- Covers the front part of a cabinet's side opening and holds one docking sensor. It must come off for service.
- Datum: the front post's inner face, measured backwards, and the opening's mid-height.
- The opening is 203.9 mm high. A hinged door's edge lies 391.9 mm from the post.
- Behind the opening, two welded strips have M4 threads at 12 and 351.9 mm, each 88 mm above and below mid-height. The threads can be 0.5 mm out of place.
- The strips' faces lie 1.5 mm behind the frame's outer face, and this part should finish flush.
- The sensor has an M18 neck with a nut behind. Its axis is 223.9 mm from the post, at mid-height.
- Load: a hand leaning on it. Dry hall.
- 60 a year.

Flush fitting settles the thickness: 1.52 mm sheet on strips set back by the same amount. DC01 is laser-cut flat, with no folds, and powder coated.

The panel is 387.4 x 200.9 mm. That leaves 1.5 mm to the post, sill and lintel, and 3 mm to the door, whose edge moves.

The four screw holes are 5.2 mm for M4, because the threads sit in a weldment. They give 0.6 mm of float each way, and a 7.6 mm button head still covers the hole. The sensor's hole is 18.5 mm, and its nut clamps the sheet.

Corners have a 2 mm radius and cut edges are broken by 0.3 mm, since hands take hold of them when the panel comes off.

The part in build123d (millimetres):

```python
"""Front side panel. x runs forward from the door's middle, so the front post's inner face is at INNER_X; y is up from the opening's mid-height, and the outer face lies on z = 0."""

from build123d import *

PANEL_T = 1.52
SKIN_T = 1.9
TUBE = 38.1
LOOSE = {4: 5.2, 6: 7.5}  # clearance holes by thread, where the threads stand in a weldment
EDGE_BREAK = 0.3  # on the cut edges of what is too long for the tumbler
TABLE_X = 625
DECK_Z = 600
LOW_Z = 318  # underside of the lower rails
FRAME_Z = DECK_Z - SKIN_T
INNER_X = TABLE_X - TUBE
SILL_Z, LINTEL_Z = LOW_Z + TUBE, FRAME_Z - TUBE  # the cabinet's openings
GAP = 1.5
PANEL_H = LINTEL_Z - SILL_Z - 2 * GAP
DOOR_X = 195  # half width
STRIP_W, PANEL_SCREW_Z = 24, 88
STRIP_X = (235, INNER_X - STRIP_W / 2)
DOCK_OFFSET = 33
DOCK_D = 18
GATE_X = 330
BOTH = (-1, 1)


def discs(d, points):
    with BuildSketch() as holes:
        with Locations(*points):
            Circle(d / 2)
    return holes.sketch


def break_edges(sheet, t, edge, dress=chamfer):
    """Breaks a sheet's cut edges on both faces; with no edge it stays as the laser leaves it. Round holes up to 20 mm across, here the screws' and the sensor's, stay square."""
    sides = {}
    for face in sheet.faces():
        for rim in face.edges():
            sides.setdefault(rim, []).append(face)
    sharp = [rim for rim, faces in sides.items() if faces[0].normal_at(rim @ 0.5).dot(faces[-1].normal_at(rim @ 0.5)) < 0.5]
    if edge:
        dress([rim for rim in sharp if (rim.radius > 10 if rim.is_closed else rim.length > 2 * t or rim.geom_type == GeomType.CIRCLE)], edge)


edge = EDGE_BREAK
x0 = DOOR_X + 2 * GAP
x1 = INNER_X - GAP
screws = STRIP_X
holes = [(DOCK_D + 0.5, [(GATE_X + DOCK_OFFSET, 0)])]
edge = edge

with BuildPart() as sheet:
    with BuildSketch():
        with Locations(((x0 + x1) / 2, 0)):
            RectangleRounded(x1 - x0, PANEL_H, 2)
        for d, points in [(LOOSE[4], [(x, s * PANEL_SCREW_Z) for x in screws for s in BOTH]), *holes]:
            if points:
                add(discs(d, points), mode=Mode.SUBTRACT)
    extrude(amount=-PANEL_T)
    break_edges(sheet, PANEL_T, edge)

result = sheet.part
```
